A spraying drone stands on two of these, one on each side, on logged ground with stumps and stones.

Requirements:
- It runs through two clamp fittings, bored for 16 mm round tube, each 36 mm long and centred 300 mm apart.
- An M3 bolt passes through the middle of each fitting, square to the skid, and fixes its position.
- It must reach at least 250 mm ahead of and behind its middle, to catch the aircraft when it rocks.
- Fully loaded, the aircraft puts 245 N on each side. On rough ground all of that may land on one tip.
- No water or mud may collect inside. Push-in plugs for 16 mm tube with a 1 to 2 mm wall are in stock.
- It should be cheap to replace in the field.

Yearly need: 60.

The clamps fix the diameter, so what remains is length, wall and alloy. Drawn 6061-T6 tube, 16 × 1.5 mm, is a stock size that takes the plugs and needs only sawing, drilling and anodising.

I make it 564 mm long. That reaches 282 mm each way from the middle, and 132 mm beyond each fitting's centre. The worst case is the whole 245 N on one tip. At the clamp's face, 114 mm away, it bends the tube with 28 N m, and 28,000 / 227 mm³ = 123 MPa. That is about half of what 6061-T6 bears before it stays bent.

Two 3.1 mm holes go through both walls, 150 mm to each side of the middle. They are drilled in a jig, because they set the distance between the legs, and they fit M3 bolts closely enough to stop the skid from shifting or turning.

CAD program (FreeCAD, mm):

```python
"""Skid. z runs along it from one end, so its middle lies at SKID_L / 2."""

import FreeCAD as App
import Part
from FreeCAD import Vector

SIDES = (1, -1)
PEG_HOLE = 3.1  # for an M3 screw that also clocks a tube
TUBE_D = 16
TUBE_WALL = 1.5
LEG_Y = 150
SKID_L = 564


def tube(d, wall, length):
    outer = Part.makeCylinder(d / 2, length)
    bore = Part.makeCylinder(d / 2 - wall, length + 2, Vector(0, 0, -1))
    return outer.cut(bore)


SKID_HOLES = [SKID_L / 2 + s * LEG_Y for s in SIDES]

part = tube(TUBE_D, TUBE_WALL, SKID_L)
for z in SKID_HOLES:
    # through both walls, with 1 mm to spare at each end
    start = Vector(TUBE_D / 2 + 1, 0, z)
    part = part.cut(Part.makeCylinder(PEG_HOLE / 2, TUBE_D + 2, start, Vector(-1, 0, 0)))

result = part
Part.show(result)
```
